This is the sliding, load-bearing member of a jack stand, 40,000 a year. It runs upright in a steel channel 27.2 x 37.8 mm inside, whose two back corners have 4.8 mm radius. The channel's top is 260 mm above the floor. A pawl 25 mm wide enters from the front and holds the member from below at 224.5 mm, with 13.35 kN upward and about as much backward.

It must carry axle tubes up to 80 mm in diameter and rails 80 mm wide, from 340 mm or lower to 420 mm or higher, in steps of at most 20 mm. Downward it must rest on the channel's top, clear of the floor. Upward, a 5 mm cross pin near its foot meets a fixed tab when the pin's top is at 212 mm. The tab is 8 mm wide, 1 mm behind the member's axis, and stands 6 mm in from one side wall. It should weigh about 1.5 kg, and cutting the locking steps would cost too much.

Saddle, shank and teeth in one ductile iron casting need no welding and no cut teeth. The pattern parts through the middle of the web, with 1 degree of draft outside and 6 degrees in the recesses.

The shank is 36 x 25.4 mm, which leaves 0.9 mm a side for an unmachined, painted surface. Its back edges are rounded R4.5 to clear the channel's corners, so it bears on the flat wall. Within 0.3 mm of a side wall an edge meets the corner first and can hold the shank up to 0.3 mm off the back wall; the play allows for that. Recesses make it an I section; they save weight and let the tab pass. The 10 mm web feeds iron to the teeth.

Eleven notches at 17.5 mm give locks from 308 mm over the lugs to 467 mm in the hollow. Each notch has an R3 root tangent to the tooth's underside, to keep the stress down, and a seat 12 degrees off upright for the backward thrust.

The saddle is 114 mm long. Its hollow, of 48 mm radius, takes the tubes, and 98 mm between the lugs takes the rails. The shoulders land about 2 mm below the lowest lock, and the pin hole, 14 mm above the foot, allows 7 mm past the highest.

CAD program (CadQuery, mm):

```python
"""Column. A casting parted on y = 0, through the middle of the web.

Heights are from its foot, which is 13.5 mm above the floor in the lowest lock.
x = 0 is the shank's axis, and the teeth face +x, where the pawl enters.
Below, "front" and "rear" are the recessed sides, toward -y and +y.
"""

from math import copysign, hypot, radians, tan
import cadquery as cq

SHANK_W, COLUMN_T = 36, 25.4
WEB_T = 10  # the risers feed the teeth through it
DRAFT, RECESS_DRAFT, EDGE_R, FLOOR_R, RECESS_R, BLEND_R = 1, 6, 2.5, 2.5, 3.7, 1
BACK_R, RUN_OUT = 4.5, 5  # rounds the shank's back edges for the channel's corners, so that it bears on the flat wall
PITCH, NOTCHES, FIRST_NOTCH = 17.5, 11, 36  # to the flat underside of the lowest tooth
NOTCH_DEPTH, NOTCH_H, TOOTH_R = 5.8, 13, 4
SEAT_SLOPE, SEAT_H = 12, 8.5  # the steep face that takes the pawl's thrust
ROOT_R, ROOT_H = 3, 5.8  # a round root, tangent to the tooth's underside; it runs out onto the seat at 45 degrees
SHOULDER_Z, SHOULDER_W, SHOULDER_R = 249.5, 49, 3
SADDLE_L, SADDLE_Z, ARM_END_Z, ARM_END_R = 114, 285.5, 273, 6
LUG_W, LUG_H, LUG_ROOT_R, CORNER_R = 8, 9, 2, 3
HOLLOW_W, HOLLOW_DEPTH = 50, 7
HOLLOW_R = (HOLLOW_W**2 / 4 + HOLLOW_DEPTH**2) / (2 * HOLLOW_DEPTH)
RIM, TOOTH_FLANGE = 6, 12
FLANGE_STEPS, STEP_R = (21, 31, 217, 227), 5  # the flange behind the teeth is thicker between these heights
FLARE_Z, FLARE_W, FLARE_R = 255, 41, 20  # the recess widens under the saddle
ARM_RECESS = ((26, 279.5), (56, 279.5), (20, 252))
KEEPER_Z, KEEPER_D, BOSS_D, BOSS_TOP_D, BOSS_T = 14, 5, 11.5, 9, 12.5


def both_sides(half):
    """A symmetric outline from its right half."""
    return half + [(-x, y, r) for x, y, r in reversed(half)]


def inset_corners(corners, inset):
    """The corners of an anticlockwise outline, moved inwards with their radii."""
    moved = []
    for (x0, y0, _), (x, y, r), (x1, y1, _) in zip(corners[-1:] + corners[:-1], corners, corners[1:] + corners[:1]):
        before = cq.Vector(x - x0, y - y0, 0).normalized()
        after = cq.Vector(x1 - x, y1 - y, 0).normalized()
        turn = before.cross(after).z
        shift = (after - before) * (inset / turn)
        moved.append((x + shift.x, y + shift.y, max(r - copysign(1, turn) * inset, 0) if r else 0))
    return moved


def rounded(corners):
    """The face inside an outline, with its corners rounded."""
    face = cq.Face.makeFromWires(cq.Wire.makePolygon([cq.Vector(x, y, 0) for x, y, r in corners], close=True))
    for x, y, r in corners:
        if r:
            face = face.fillet2D(r, [min(face.Vertices(), key=lambda v: hypot(v.X - x, v.Y - y))])
    return face


def hollowed(face, radius):
    """A face with the saddle's hollow cut out of it."""
    circle = cq.Wire.makeCircle(radius, cq.Vector(*hollow_centre), cq.Vector(0, 0, 1))
    return face.cut(cq.Face.makeFromWires(circle)).Faces()[0]


def drafted(outline, height, draft):
    """A solid that narrows from an outline by the draft."""
    near = outline(0).outerWire()
    far = outline(abs(height) * tan(radians(draft))).outerWire()
    return cq.Workplane(obj=cq.Solid.makeLoft([near, far.moved(cq.Location((0, 0, height)))]))


def recess(outline):
    """The sand that forms one recess in the column's front, and the blend round it."""
    sand = drafted(outline, -(COLUMN_T - WEB_T) / 2, RECESS_DRAFT)
    sand = sand.union(cq.Workplane(obj=cq.Solid.extrudeLinear(outline(-RIM), cq.Vector(0, 0, RIM))))
    sand = sand.faces("<Z").edges().fillet(FLOOR_R)
    front = sand.faces("|Z").faces(">Z[1]").val()
    sand = sand.newObject(front.innerWires()).edges().fillet(BLEND_R)
    return sand.translate((0, 0, COLUMN_T / 2))


def back_edge():
    """The sand that rounds the shank's back edge; it runs out under the shoulder."""
    corner = [(0, 0, BACK_R), (2 * BACK_R, 0, 0), (2 * BACK_R, -1, 0), (-1, -1, 0), (-1, 2 * BACK_R, 0), (0, 2 * BACK_R, 0)]
    height = SHOULDER_Z - SHOULDER_R - RUN_OUT
    foot = rounded(corner).moved(cq.Location((-SHANK_W / 2, -COLUMN_T / 2, 0)))
    head = foot.moved(cq.Location((0, 0, height)))
    sand = cq.Workplane(obj=cq.Solid.extrudeLinear(foot, cq.Vector(0, 0, height)))
    run_out = cq.Solid.extrudeLinear(head, cq.Vector(-1, -1, RUN_OUT).normalized().multiply(RUN_OUT))
    return sand.union(cq.Workplane(obj=run_out))


drilled = True

side, end, top = SHANK_W / 2, SADDLE_L / 2, SADDLE_Z + LUG_H
hollow_centre = (0, SADDLE_Z - HOLLOW_DEPTH + HOLLOW_R, 0)
teeth = [FIRST_NOTCH + n * PITCH for n in range(NOTCHES)]
seat_foot, seat_top = [NOTCH_DEPTH - drop * tan(radians(SEAT_SLOPE)) for drop in (SEAT_H, ROOT_H)]
notch = [(0, NOTCH_H, TOOTH_R), (seat_foot, SEAT_H, TOOTH_R), (seat_top, ROOT_H, 0), (seat_top + ROOT_H, 0, ROOT_R), (0, 0, 0)]
rack = [(side - depth, tooth - drop, r) for tooth in teeth for depth, drop, r in notch]
foot, *upper = both_sides([(side, 0, CORNER_R), (side, SHOULDER_Z, SHOULDER_R), (SHOULDER_W / 2, SHOULDER_Z, CORNER_R), (end, ARM_END_Z, ARM_END_R),
                           (end, top, CORNER_R), (end - LUG_W, top, CORNER_R), (end - LUG_W, SADDLE_Z, LUG_ROOT_R)])
thin, thick = side - RIM, side - TOOTH_FLANGE
steps = [(x, z, STEP_R) for x, z in zip((thin, thick, thick, thin), FLANGE_STEPS)]


def outline(inset):
    """The column's outline, moved inwards."""
    return hollowed(rounded(inset_corners([foot, *rack, *upper], inset)), HOLLOW_R + inset)


def web(inset):
    """The outline of the recess over the web, moved inwards; open at the foot."""
    corners = [(-thin, -side, RECESS_R), (thin, -side, RECESS_R), *steps, *both_sides([(thin, FLARE_Z, FLARE_R), (FLARE_W / 2, SADDLE_Z, 0)])]
    face = hollowed(rounded(inset_corners(corners, inset)), HOLLOW_R + RIM + inset)
    return face.fillet2D(RECESS_R - inset, sorted(face.Vertices(), key=lambda v: v.Y)[-2:])


def arm_recess(inset):
    """The outline of the recess in the right arm, moved inwards."""
    return rounded(inset_corners([(x, z, RECESS_R) for x, z in reversed(ARM_RECESS)], inset))


arm = recess(arm_recess)

# the front half, lying on the parting plane with its front up
casting = drafted(outline, COLUMN_T / 2, DRAFT).faces(">Z").edges().fillet(EDGE_R)
casting = casting.cut(recess(web)).cut(arm).cut(arm.mirror("YZ"))
keeper = (0, KEEPER_Z, WEB_T / 2)
boss = cq.Solid.makeCone(BOSS_D / 2, BOSS_TOP_D / 2, (BOSS_T - WEB_T) / 2, cq.Vector(*keeper), cq.Vector(0, 0, 1))
casting = casting.union(cq.Workplane(obj=boss))
casting = casting.edges("%CIRCLE").edges(cq.selectors.NearestToPointSelector(keeper)).fillet(FLOOR_R)
if drilled:
    casting = casting.cut(cq.Workplane("XY", origin=keeper).circle(KEEPER_D / 2).extrude(BOSS_T, both=True))

# stood upright
casting = casting.rotate((0, 0, 0), (1, 0, 0), 90).cut(back_edge())
result = casting.mirror("XZ", union=True)  # the rear is like the front
```
